Design the upper half of a swimming robot's bow. It covers a vent fitting, gives the robot its point and is the first thing to touch a pool wall.

Measured from the centre of the flat plug behind it, x forward and z up:

- it rests at z = 0 on a lower half-shell, 54 mm wide at the plug and 43 mm long;
- that shell's back plate, 2.5 mm thick, rises above z = 0 with a radius of 24.7 mm and can centre this part;
- two M3 screws come up through z = 0 at x = 13, y = ±20, and reach 5 mm in;
- the vent fitting at z = 15 is 16 mm across and 8 mm high.

The space inside floods, and no air may stay trapped. A collision brings 0.1 J. The part comes off whenever the vent is used. Yearly need: five.

This cover has to flood, survive small knocks and come off often. I print it in nylon powder: a hollow point with inner bosses needs no mould that way, and PA12 gives before it cracks.

It is half of a pointed shell, 50 mm long with a radius of 27 mm at the back and a 2 mm wall. At the tip the hollow stops about 3.5 mm short of the outside, so the spot that hits the wall is thicker. The tip is rounded to 2 mm. The inside radius at the back is 25 mm, 0.3 mm more than the plate that centres it.

Threads cut in nylon would wear with repeated opening. Two 9 mm bosses therefore have holes of 3.9 mm, 7 mm deep, for brass M3 inserts 6 mm long. They run up into the shell, which braces them.

A 3 mm hole in the top, 5 mm ahead of the plug, lets the air out.

The model, in CadQuery:

```python
"""Nose. The origin is the centre of the plug's face, but x points astern here: the tip is at x = -50."""

import math
import cadquery as cq

NOSE_L = 50
M3 = 3
INSERT_L, INSERT_WALL, INSERT_TIGHT = 6, 0.5, 0.1  # heat-set inserts, measured without the knurl that melts into the plastic
INSERT_HOLE = M3 + 2 * INSERT_WALL - INSERT_TIGHT
NOSE_R = 27
NOSE_WALL = 2
TIP_R = 2
JAW_PLATE = 2.5
NOSE_SCREW_X = -13
NOSE_SCREW_Y = 20
BOSS_D = 9
AIR_HOLE = 3  # lets the air out of flooded covers


def ogive(length, wall=0):
    """Half the outline of a tangent ogive with a rounded tip, or of the room inside it."""
    arc = ((length - TIP_R) ** 2 + NOSE_R ** 2 - TIP_R ** 2) / (2 * (NOSE_R - TIP_R))
    inner = arc - wall
    if wall:
        turn = math.acos((arc - NOSE_R + TIP_R) / inner)
    else:
        turn = math.asin((length - TIP_R) / (arc - TIP_R))

    def flank(angle):
        return (-inner * math.sin(angle), NOSE_R - arc + inner * math.cos(angle))

    outline = (
        cq.Workplane("XY")
        .lineTo(0, NOSE_R - wall)
        .threePointArc(flank(turn / 2), flank(turn))
    )
    if wall:
        outline = outline.lineTo(flank(turn)[0], 0)
    else:
        outline = outline.tangentArcPoint((-length, 0), relative=False)
    return outline.close()


screws = [(NOSE_SCREW_X, s * NOSE_SCREW_Y) for s in (-1, 1)]

bosses = (
    cq.Workplane("XY")
    .pushPoints(screws)
    .circle(BOSS_D / 2)
    .extrude(NOSE_R)
    .intersect(ogive(NOSE_L, NOSE_WALL / 2).revolve(360, (0, 0, 0), (1, 0, 0)))
)
insert_holes = cq.Workplane("XY").pushPoints(screws).circle(INSERT_HOLE / 2).extrude(INSERT_L + 1)
air_hole = (
    cq.Workplane("XY", origin=(-2 * JAW_PLATE, 0, NOSE_R / 2))
    .circle(AIR_HOLE / 2)
    .extrude(NOSE_R)
)

result = (
    ogive(NOSE_L)
    .revolve(180, (0, 0, 0), (1, 0, 0))
    .cut(ogive(NOSE_L, NOSE_WALL).revolve(180, (0, 0, 0), (1, 0, 0)))
    .union(bosses)
    .cut(insert_holes)
    .cut(air_hole)
)
```
